- Sits between a small flight camera and the left wall of its cage. It keeps motor vibration from the picture and holds the tilt set by hand, from 10 to 40 degrees.
- Datum: camera pivot, y rearward, z up, mm.
- The camera's side lies 1.5 from the wall's inner face. The wall is 2 thick.
- Opening in the wall, corners (y, z): (-7.5, -9.1), (1.5, -9.1), (4, -1.8), (7.1, 8.9), (-2.9, 8.9), (-7.8, -0.3). Radii are 1.5, but 10 at the third and last.
- Some cameras have one M2 screw a side, at the pivot. Others have two, about 13.3 apart, and these are set between 10 and 16 degrees.
- Floor 12.3 below the pivot, deck 10.7 above.
- It has to go in and stay in without fasteners. 400 a year, outdoors.

Damping and a friction hold both ask for something soft, so the cheek is silicone, compression moulded in one piece as a grommet.

A 1.4 mm flange lies between camera and wall and leaves 0.1 mm of play beside the camera. A 2 mm neck fills the opening. Outside, a lip 0.9 mm thick stands 0.6 mm over the edge, bevelled so that it can be pushed through from within.

The pivot hole is 1.8 mm, so it grips an M2 screw. For cameras with two screws there is a hole 6.5 mm above the pivot and a short slot 6.5 mm below. The slot lies 2.8 mm forward of the pivot and lets the lower screw move 1.4 mm. Over 13 mm of height this gives tilts from 10 to 16 degrees.

The flange also has two wider slots, 5.6 x 2.3 mm, where these upper and lower openings meet the camera.

CAD program (build123d, mm):

```python
"""Left cheek. A soft grommet: flange inside the cage, neck in its window, lip outside. x = 0 is the face on the camera.

y and z are the frame's, not the brief's: the camera pivot lies at y = -51.5, z = 23.3.
"""

from build123d import *

CHEEK_FLANGE_T, CAGE_T, CHEEK_LIP_T, CHEEK_LIP = 1.4, 2, 0.9, 0.6
CHEEK_WINDOW = [(-59, 14.2, 1.5), (-50, 14.2, 1.5), (-47.5, 21.5, 10), (-44.4, 32.2, 1.5), (-54.4, 32.2, 1.5), (-59.3, 23, 10)]
CHEEK_FLANGE = [(-60.4, 12.2, 2.5), (-47.4, 12.2, 1.5), (-45, 19.5, 10), (-39.6, 33.7, 1), (-55.3, 33.7, 1.5), (-60.8, 23, 10)]
CAMERA_PIVOT, CAMERA_HOLE_D = (-51.5, 23.3), 1.8  # tilt axis of the flight camera; the soft hole grips its M2 screw
UPPER_CAMERA_HOLE, LOWER_CAMERA_SLOT, LOWER_SLOT_L = (-51.3, 29.8), (-54.3, 16.8), 3.2  # a second screw a side fixes a low tilt
FLANGE_SLOTS, FLANGE_SLOT_L, FLANGE_SLOT_W = [(-49.8, 29.8), (-53.3, 16.8)], 5.6, 2.3


def rounded(corners):
    """A face through corners (x, y, radius)."""
    with BuildSketch(mode=Mode.PRIVATE) as sketch:
        with BuildLine():
            Polyline([c[:2] for c in corners], close=True)
        make_face()
        for x, y, radius in corners:
            if radius:
                fillet(sketch.vertices().sort_by_distance((x, y, 0))[0], radius)
    face = sketch.face()
    return face if face.normal_at().Z > 0 else -face


neck_end = CHEEK_FLANGE_T + CAGE_T
with BuildPart() as cheek:
    with BuildSketch(Plane.YZ):
        add(rounded(CHEEK_FLANGE))
    extrude(amount=CHEEK_FLANGE_T)
    with BuildSketch(Plane.YZ.offset(CHEEK_FLANGE_T)):
        add(rounded(CHEEK_WINDOW))
    extrude(amount=CAGE_T)
    with BuildSketch(Plane.YZ.offset(neck_end)):
        add(rounded(CHEEK_WINDOW))
        offset(amount=CHEEK_LIP)
    extrude(amount=CHEEK_LIP_T)
    chamfer(cheek.faces().sort_by(Axis.X)[-1].edges(), CHEEK_LIP)
    with BuildSketch(Plane.YZ):
        with Locations(*FLANGE_SLOTS):
            SlotOverall(FLANGE_SLOT_L, FLANGE_SLOT_W)
    extrude(amount=CHEEK_FLANGE_T, mode=Mode.SUBTRACT)
    with BuildSketch(Plane.YZ):
        with Locations(CAMERA_PIVOT, UPPER_CAMERA_HOLE):
            Circle(CAMERA_HOLE_D / 2)
        with Locations(LOWER_CAMERA_SLOT):
            SlotOverall(LOWER_SLOT_L, CAMERA_HOLE_D)
    extrude(amount=neck_end + CHEEK_LIP_T, mode=Mode.SUBTRACT)

result = cheek.part
```
